Between the middle and the end joint of a prosthetic little finger sits a short link whose two parallel axes are 17 mm apart. At each axis it enters a neighbour's fork, 6.8 mm wide inside and 10 mm outside, which reaches 6.2 mm past the axis toward the link's middle. There it shares a 3 mm square axle with a worm wheel 9.25 mm across and 3.3 mm thick. The joints bend by 100 and 75 degrees. Worms lock them, so a pull at the fingertip loads the link with up to 2 N m at its inner axis. A hard cover is bonded to its back, about 10 mm above the axes. It is enclosed in soft silicone. The yearly need is 100.

With both motors in the neighbouring bones, this link only has to join two axles and carry torque. The forks leave 4.6 mm between them, so the body is 4 mm thick there and as wide as the forks, 10 mm. Above 6.75 mm it narrows to 6.7 mm and rises to 10.25 mm as a seat for the cover.

A tongue 6.7 mm wide runs out to each axis, slotted 3.4 mm for its wheel. The slots' round ends begin to close 4.65 mm from the axles, just clear of the wheels, and leave a web of 4.4 mm between them.

At the square hole the two cheeks of 1.65 mm have about 23 mm³ against bending, so 2 N m gives 86 MPa. The square's corners bear about 200 MPa. 7075-T6 takes both with margin, and at 100 a year it is milled from block. No milling cutter leaves the sharp corners of the square holes, so these are drilled and broached while the tongues are still solid, before the slots are milled.

CAD program (CadQuery, mm):

```python
"""Little bone 2."""

import cadquery as cq

MODULE = 0.5
SHIFT = 0.25
WORM_D = 5.25
FINGER_TEETH = 16
WORM_Z = (FINGER_TEETH * MODULE + WORM_D) / 2 + SHIFT * MODULE
WHEEL_SLOT = 3.4
FORK_W = 10
FORK_TOP = 10.25
TONGUE_W, TONGUE_R, SHOULDER = 6.7, 3.4, 6.5
AXLE = 3
SQUARE_GRIP = 0.02
SIDE = "XZ"  # a side view: its normal is -Y


def slot_tongue(x, way, teeth):
    """The slot for the wheel and the square for the axle."""
    reach = (teeth + 2) * MODULE / 2 + WHEEL_SLOT / 2 + 0.1
    slot = (
        cq.Workplane("XY", origin=(x + way * (reach - 8) / 2, 0, -8))
        .rect(reach + 8, WHEEL_SLOT)
        .extrude(8 + TONGUE_R + 0.1)
        .edges("|Z")
        .fillet(WHEEL_SLOT / 2 - 0.05)
    )
    axle = (
        cq.Workplane(SIDE, origin=(x, 0, 0))
        .rect(AXLE - SQUARE_GRIP, AXLE - SQUARE_GRIP)
        .extrude(10, both=True)
    )
    return slot.union(axle)


s, end = SHOULDER, 17
bone = (
    cq.Workplane(SIDE)
    .center(end / 2, 0)
    .slot2D(end + 2 * TONGUE_R, 2 * TONGUE_R)
    .extrude(TONGUE_W / 2, both=True)
)
fork = cq.Workplane("XY", origin=(s, 0, -TONGUE_R)).box(
    end - 2 * s, FORK_W, WORM_Z + TONGUE_R, centered=(False, True, False)
)
top = cq.Workplane("XY", origin=(s, 0, 0)).box(
    end - 2 * s, TONGUE_W, FORK_TOP, centered=(False, True, False)
)

result = (
    bone.union(fork)
    .union(top)
    .cut(slot_tongue(0, 1, FINGER_TEETH))
    .cut(slot_tongue(end, -1, FINGER_TEETH))
)
```
